- **Job:** side piece of a wooden soap dish. It carries the ends of eight rods, stands on the shelf, and stops the soap sliding off sideways.
- **Rods:** bamboo, 4 ±0.05 mm across, ends eased by 0.4 mm, lengths scattering by 0.3 mm. They run level and square to the part, 10.2 mm apart, the row centred on its length, their axes 8 mm above the shelf, and reach 5 mm past its inner face.
- **Soap:** up to 85 mm long, lying centrally on top of the rods.
- **Loads:** 20 N down anywhere along any one rod; 50 N pulling the two sides apart. The rods must stay straight from the moment of assembly.
- **Room:** 125 mm long, 20 mm high, 12 mm outward from the inner face.
- **Surroundings:** wet bathroom; no rust, no sharp edges.
- **Look and cost:** pale and cheap.
- **Quantity:** 200,000 a year.

The holes come first. Each is 3.9 mm for a 4 mm rod, because a loose rod could lean in a 5 mm seat. It is 5.5 mm deep, which leaves 0.5 mm for spare glue and uneven rod lengths, and a 0.3 mm chamfer guides the rod in. With 2.5 mm of wood behind the floor, the rail is 8 mm thick.

A height of 16 mm puts the rods at mid-height, with 6 mm of rail above them to stop the soap. The 110 mm length passes an 85 mm bar by 12.5 mm at each end. Glue in eight joints carries the 50 N pull at 50 / (8 x π x 3.9 x 4.3) = 0.12 MPa. A thumb out along a rod levers it in its hole, so bruising at the mouth needs a test.

Beech is pale and cheap, though not durable if left wet. Moulded strip, grain lengthwise, is drilled and parted into ten rails in one set-up, then tumbled.

CAD program (FreeCAD, mm):

```python
"""Rail. Grain along x, outer face on z = 0, holes in the inner face, rounded corners toward -y."""

import FreeCAD as App
import Part
from FreeCAD import Vector

RAIL_LENGTH = 110
RAIL_THICKNESS = 8  # along the dowels
RAIL_HEIGHT = 16  # from the shelf to the top in use
CORNER_RADIUS = 5  # the two upper end corners
EDGE_RADIUS = 0.8  # all other outside edges: moulded along the grain, tumbled round the ends
DOWEL_COUNT = 8
DOWEL_PITCH = 10.2
DOWEL_DIAMETER = 4
DOWEL_SEAT = 5  # length inside each rail
INTERFERENCE = 0.1  # on the diameter: the dowels stand straight, and hold the frame while the glue cures
GLUE_POCKET = 0.5  # under each dowel end, for spare glue and the scatter of sawn lengths
HOLE_CHAMFER = 0.3  # lead-in at the hole's mouth
HOLE_DIAMETER = DOWEL_DIAMETER - INTERFERENCE
HOLE_DEPTH = DOWEL_SEAT + GLUE_POCKET
DOWEL_X = [(i - (DOWEL_COUNT - 1) / 2) * DOWEL_PITCH for i in range(DOWEL_COUNT)]


def is_upright(edge):
    return abs(edge.Vertexes[0].Z - edge.Vertexes[-1].Z) > RAIL_THICKNESS / 2


rail = Part.makeBox(
    RAIL_LENGTH, RAIL_HEIGHT, RAIL_THICKNESS, Vector(-RAIL_LENGTH / 2, -RAIL_HEIGHT / 2, 0)
)
corners = [e for e in rail.Edges if is_upright(e) and e.CenterOfMass.y < 0]
rail = rail.makeFillet(CORNER_RADIUS, corners)
outside_edges = [e for e in rail.Edges if not is_upright(e) or e.CenterOfMass.y > 0]
rail = rail.makeFillet(EDGE_RADIUS, outside_edges)

hole_radius = HOLE_DIAMETER / 2
holes = []
for x in DOWEL_X:
    bore = Part.makeCylinder(
        hole_radius, HOLE_DEPTH - HOLE_CHAMFER, Vector(x, 0, RAIL_THICKNESS - HOLE_DEPTH)
    )
    mouth = Part.makeCone(
        hole_radius,
        hole_radius + HOLE_CHAMFER,
        HOLE_CHAMFER,
        Vector(x, 0, RAIL_THICKNESS - HOLE_CHAMFER),
    )
    holes.append(bore.fuse(mouth))
rail = rail.cut(holes)

result = rail
Part.show(result)
```
